A 16 mm torch hose crosses a welding robot's forearm and must be kept from falling into the fork of the wrist. This is the lower half of an eye for it; a matching cap closes the top, because neither end of the hose fits through. It stands on a flat cover 104 mm wide, where M4 threads lie on the cross line 45 mm to each side of the middle. The hose crosses at 20° to that line and slides and swivels as the wrist moves, pulling only with its hanging weight. The cap meets it 24 mm above the cover and has two M4 screws, 62 mm apart on a line square to the hose. Spatter lands here now and then. Ten are needed each year.

A hose that slides needs a rim without edges. The eye is half of a round ring, 12 mm thick, so the hose slides over a 6 mm rounding on both sides. Its opening is 34 mm, about twice the hose, so the hose can swivel as well as slide.

The ring stands on a foot 18 × 104 × 5 mm, as long as the cover is wide, with 4.5 mm holes at 45 mm each side. The ring is turned 20° on the foot to face the hose, and the foot widens beneath it. The lowest point of the opening is 7 mm up, only 2 mm above the foot. On a square edge the hose would rub once it dips by about 4°, so the foot's upper edge is rounded to 2 mm all round, and the hose slides over that. The foot's inner corners are rounded to 4 mm, as the hose crosses right over two of them. On a 4 mm high screw head the hose would rub once it swivels about 9° toward the foot's length, so the two holes are countersunk at 90° to 9 mm, and flat-head M4 screws lie flush in them.

Two 12 mm posts beside the ring carry the cap's screws in brass inserts, because threads in nylon would wear when the hose is changed.

A slanted half ring has no simple mould parting, so PA12 is sintered.

CAD program (FreeCAD, mm):

```python
"""Hose guide. Keeps the torch hose outside the wrist's fork; the hose is laid in, and slides and swivels under the cap."""

import math
import FreeCAD as App
import Part
from FreeCAD import Vector

CLEAR = {2.5: 2.7, 3: 3.4, 4: 4.5, 5: 5.5, 6: 6.6, 8: 9, 10: 11}
FLAT_HEAD = 2.24  # ISO 10642, in diameters
INSERT = {4: (5, 6), 6: (7, 10)}  # heat-set
X, Z = Vector(1, 0, 0), Vector(0, 0, 1)


def ring(pcd, count, start=0):
    """Spots evenly round a circle."""
    return around(pcd, [start + 360 * k / count for k in range(count)])


def around(pcd, angles):
    return [(pcd / 2 * math.cos(math.radians(a)), pcd / 2 * math.sin(math.radians(a))) for a in angles]


def grid(across, along):
    return [(a, b) for a in across for b in along]


ARM_HALF = 52
HOSE_GUIDE = dict(screws=grid((0,), (-45, 45)), foot=(18, 5), round=2, eye=34, rim=12, slant=20, ear=(12, 6), span=62)  # on the belt cover; split, as neither end of the hose passes its eye
GUIDE_SPLIT = HOSE_GUIDE["foot"][1] + HOSE_GUIDE["eye"] / 2 + 2
GUIDE_EARS = ring(HOSE_GUIDE["span"], 2, HOSE_GUIDE["slant"])
GUIDE_EYE = App.Placement(Vector(0, 0, GUIDE_SPLIT), App.Rotation(Z, HOSE_GUIDE["slant"]) * App.Rotation(X, 90))


def drill(shape, spots, level, d, depth):
    return shape.cut([Part.makeCylinder(d / 2, depth, Vector(x, y, level - depth)) for x, y in spots])


def countersink(shape, spots, level, size, depth):
    shape = drill(shape, spots, level, CLEAR[size], depth)
    height = (FLAT_HEAD * size - CLEAR[size]) / 2
    return shape.cut([Part.makeCone(CLEAR[size] / 2, FLAT_HEAD * size / 2, height, Vector(x, y, level - height)) for x, y in spots])


def block(x, y, z):
    return Part.makeBox(x[1] - x[0], y[1] - y[0], z[1] - z[0], Vector(x[0], y[0], z[0]))


def slot(span, width, height):
    """Upright slot along X, with its round ends centred span apart."""
    a, r = span / 2, width / 2
    outline = Part.Wire([
        Part.LineSegment(Vector(-a, -r, 0), Vector(a, -r, 0)).toShape(),
        Part.Arc(Vector(a, -r, 0), Vector(a + r, 0, 0), Vector(a, r, 0)).toShape(),
        Part.LineSegment(Vector(a, r, 0), Vector(-a, r, 0)).toShape(),
        Part.Arc(Vector(-a, r, 0), Vector(-a - r, 0, 0), Vector(-a, -r, 0)).toShape(),
    ])
    return Part.Face(outline).extrude(Vector(0, 0, height))


g, (width, thick) = HOSE_GUIDE, HOSE_GUIDE["foot"]
middle = (g["eye"] + g["rim"]) / 2

eye = Part.makeTorus(middle, g["rim"] / 2)
eye.Placement = GUIDE_EYE
eye = eye.common(block((-g["span"], g["span"]), (-g["span"], g["span"]), (thick / 2, GUIDE_SPLIT)))

foot = block((-width / 2, width / 2), (-ARM_HALF, ARM_HALF), (0, thick))
foot = foot.makeFillet(4, [e for e in foot.Edges if e.BoundBox.ZLength > thick / 2])
disc = Part.makeCylinder(middle, thick)
arms = slot(g["span"], g["ear"][0] + 2, thick)
for part in (disc, arms):
    part.rotate(Vector(0, 0, 0), Z, g["slant"])
foot = foot.fuse([disc, arms]).removeSplitter()
foot = foot.makeFillet(4, [
    e for e in foot.Edges
    if e.BoundBox.ZLength > thick / 2 and abs(math.hypot(e.CenterOfMass.x, e.CenterOfMass.y) - middle) < 0.01
])  # inner corners
foot = foot.makeFillet(g["round"], [e for e in foot.Edges if e.BoundBox.ZMin > thick / 2])  # the foot's upper edge, which the hose slides over

ears = [Part.makeCylinder(g["ear"][0] / 2, GUIDE_SPLIT, Vector(x, y, 0)) for x, y in GUIDE_EARS]
guide = foot.fuse([eye] + ears).removeSplitter()
guide = drill(guide, GUIDE_EARS, GUIDE_SPLIT, INSERT[4][0], INSERT[4][1] + 2)
guide = countersink(guide, g["screws"], thick, 4, thick)  # flush, as the hose swivels over the heads

result = guide
Part.show(result)
```
